What it does: ties the upright sleeve of a shower riser to a post on the wall, and takes up differences in stand-off.

- Datum: wall face and post axis.
- Post: 14 mm across, ending 42.5 mm from the wall, with a 16 mm shoulder up to 5.5 mm. A groove with a 10.5 mm root runs from 27.5 to 40 mm.
- Sleeve: brass, 28 mm across, upright, its axis 55 mm from the wall. It has a flat-bottomed hole, 18.1 mm across, with its floor 44 mm from the wall.
- The sleeve, and the arm with it, may settle 1.5 mm nearer the wall or 7 mm further out, and is then fixed.
- A cover over the post's foot has a 24.3 mm hole, 15 mm from the wall. No gap may show there.
- Load: 50 N in any direction at the sleeve.
- Wet room, visible; 20,000 a year.

The arm has to slide on the post but be one with the sleeve. It is a brass CW617N turning, brazed to the sleeve, then polished and chrome plated with it.

The body is 24 mm across to fill the cover's hole. It runs from 7 to 41 mm off the wall. At 7 mm outward its end stands at 14 mm, still behind the cover's face; at 1.5 mm inward it meets the post's shoulder at 5.5 mm.

An 18 mm neck, 3 mm long, sits in the sleeve's hole. It locates the arm for brazing and carries side load by its shape.

The 14.2 mm bore slides on the post with 0.1 mm of play all round. At full extension 28.5 mm of post is still inside, so the sleeve stands firm.

An M4 set screw, 31 mm from the wall, presses into the post's groove. The wall there is 4.9 mm thick, seven threads. The groove's ends limit the travel even when the screw is a little slack.

CAD program (FreeCAD, mm):

```python
"""Bracket arm. z counts from the wall, y is up."""

import FreeCAD as App
import Part
from FreeCAD import Vector

WALL = 55  # behind the riser's axis
M4_D = 4
PLAY = 0.1
LEAD = 0.5
SLEEVE_D = 28
ARM_D = 24
ARM_SCREW = 31
ARM_NECK_D = 18
ARM_SEAT = 11
ARM_START = 7
POST_D = 14

shoulder = WALL - SLEEVE_D / 2
arm = Part.makeCylinder(ARM_D / 2, shoulder - ARM_START, Vector(0, 0, ARM_START))
top_edges = [e for e in arm.Edges if e.BoundBox.ZMin > shoulder - LEAD]
arm = arm.makeChamfer(LEAD, top_edges)

neck = Part.makeCylinder(ARM_NECK_D / 2, WALL - ARM_SEAT - shoulder, Vector(0, 0, shoulder))
bore = Part.makeCylinder(POST_D / 2 + PLAY, WALL - ARM_SEAT - ARM_START, Vector(0, 0, ARM_START))
arm = arm.fuse(neck).cut(bore)
bottom_edges = [e for e in arm.Edges if e.BoundBox.ZMax < ARM_START + LEAD]
arm = arm.makeChamfer(LEAD, bottom_edges)

arm_lock = Part.makeCylinder(M4_D / 2, ARM_D, Vector(0, 0, ARM_SCREW), Vector(0, 1, 0))

result = arm.cut(arm_lock)
Part.show(result)
```
